- Lines the hollow middle of a robot joint: it turns with the output, guards the cables from the fast rotor shaft and carries the output's encoder ring at its rear end.
- Datum: the reducer's output face; distances run rearward along the axis.
- Output: 66 mm bore, with a shoulder 6 mm deep that narrows to 62.8. A sensor's spigot later fills the first 2 mm.
- Rotor shaft: 40 mm bore, up to 2,700 rpm.
- Encoder ring: 35 mm bore, from 162.5 to 167.5 mm, to be stopped on its front face.
- Plain bush: 35.04 mm bore, from 168.5 to 172.5 mm.
- Inside: two 4.6 mm cores, a 4 mm and a 1.6 mm cable. A 16 × 8.4 mm plug must pass.
- Torque under 0.5 N m. The output's bearing must take no press force. Grease nearby.
- 100 a year.

Since nothing may be pressed into the output, the tube's head slips in by hand and is bonded with oil-proof retaining compound. The head is 65.95 mm across, 0.05 under the bore, and 3.5 mm thick. The bond covers about 660 mm²; at 2 MPa it holds 44 N m against the 0.5 needed. The sensor's spigot ends 0.5 mm over the head and keeps it captive.

Head and tube are one piece of 6061, drilled and turned from bar, so the tail runs true to the head. A 31 mm bore passes the plug with room to spare. The body is 35.96 mm outside, which leaves 2 mm to the spinning shaft.

The last 10 mm are turned down to 34.96. This step stops the encoder ring, and the tail runs in the bush with 0.08 mm of play. The whole tube is 170 mm long. Chamfers at both ends of the bore spare the cables.

CAD program (CadQuery, mm):

```python
"""Cable tube 45."""

import math
import cadquery as cq

GLUE_PLAY = 0.05
HOUSING_FLOOR = 4
PILOT_H = 1.5
SCALE_T = 5
SCALE_GAP = 1
READER_T = 3
ENCODER_H = 2 * SCALE_T + READER_T + 4 * SCALE_GAP + HOUSING_FLOOR
TUBE_HEAD = 3.5
TUBE_SEAT = 6
SHOULDER_STEP = 0.5

depth, out_z, shaft = 44, 32, 62
stack, winding = 25, 40
bearing = (50, 65, 7)
brake = (112, 18, 7)
tube = (35, 31)

# A joint's sizes along its axis: the reducer's flange seats on z = 0 and its output looks up.
overhang = (winding - stack) / 2
stack_top = -math.ceil(depth + 3 + overhang)
stack_end = stack_top - stack
can_floor = stack_end - math.ceil(overhang + 3)
bearing_z = can_floor - bearing[2] - 2
can_end = bearing_z - PILOT_H
brake_end = can_end - brake[1]
motor_scale_z = brake_end - SCALE_GAP - SCALE_T
reader_z = motor_scale_z - SCALE_GAP - READER_T
output_scale_z = reader_z - SCALE_GAP - SCALE_T
pilot = shaft + 4


def tube_profile(size=0.3):
    """The head slips onto its shoulder in the reducer's output and is bonded with oil-proof retaining compound; the tail has a shoulder for the output scale and runs in a bush."""
    tail, bore, head = tube[0] / 2 - 0.02, tube[1] / 2, (pilot - GLUE_PLAY) / 2
    seat, end = out_z - TUBE_SEAT, brake_end - ENCODER_H
    shoulder, top = output_scale_z + SCALE_T, seat + TUBE_HEAD
    return [
        (bore, end + size),
        (bore + size, end),
        (tail - size, end),
        (tail, end + size),
        (tail, shoulder),
        (tail + SHOULDER_STEP, shoulder),
        (tail + SHOULDER_STEP, seat),
        (head - size, seat),
        (head, seat + size),
        (head, top),
        (bore + size, top),
        (bore, top - size),
    ]


result = (
    cq.Workplane("XZ")
    .polyline(tube_profile())
    .close()
    .revolve(360, (0, 0, 0), (0, 1, 0))
)
```
